Cells that keep the robot's joint positions sit on its rear panel under a plastic cover. Fitters open it to change them, in a workshop with dust and oil mist. Seal the cover to the flat panel.

From the cover's centre:
- Its rim is 72 × 100 mm outside, with 2 mm walls and 6 mm corners.
- An ear on each long side, 16 mm high, carries one M3 screw at ±41.5 mm. Over both ears the cover is 94 mm wide.
- Round each screw the cover has a foot, 6.4 mm across and 1 mm high, which lands on the panel and sets the gap.
- The moulding may keep a small gate stub on the end of an ear.

Only those two screws press the joint together, so it must close with little force. We build 400 arms a year, one cover each.

Two screws can't press a hard seal evenly round a 100 mm long rim, so I use closed-cell foam. It must be a nitrile blend (NBR/PVC), because the common EPDM foam swells in oil mist. It is 1.5 mm thick and the feet stop the cover at 1 mm, which squeezes it by a third.

The shape is cut on a steel-rule die in one stroke: a frame 75 × 103 mm outside and 67 × 95 mm inside. Its 4 mm band lies under the 2 mm wall with some to spare on both sides, so the seal holds even if it is laid on slightly off.

Tabs run out under the ears, with 6.6 mm holes that slip over the 6.4 mm feet and locate the gasket. The tabs are 92.8 mm over both ends, 0.6 mm short of each ear, so a gate stub can't catch the foam and lift it. Both ends are alike, so it fits either way round.

CAD program (build123d, mm):

```python
"""Battery gasket."""

from types import SimpleNamespace as Sizes
from build123d import *

GASKET = 1.5
FOOT_PLAY = 0.2
GATE_RELIEF = Sizes(wide=8, deep=0.6)  # the gaskets stand back from a cover's edge where its gate leaves a stub
BATTERY_BOX = Sizes(wide=72, high=100, deep=36, wall=2, rim=11, screws=83, foot=6.4, holder=(64, 60, 17), pitch=15.4, holder_at=-8, holder_screws=68)


def battery_screws():
    return [(i * BATTERY_BOX.screws / 2, 0) for i in (1, -1)]


b = BATTERY_BOX
with BuildPart() as gasket:
    with BuildSketch():
        RectangleRounded(b.wide + 3, b.high + 3, 7.5)
        RectangleRounded(b.wide + 2 * (b.rim - GATE_RELIEF.deep), 16, 5)
        RectangleRounded(b.wide - 5, b.high - 5, 4, mode=Mode.SUBTRACT)
        with Locations(*battery_screws()):
            Circle((b.foot + FOOT_PLAY) / 2, mode=Mode.SUBTRACT)
    extrude(amount=GASKET)

result = gasket.part
```
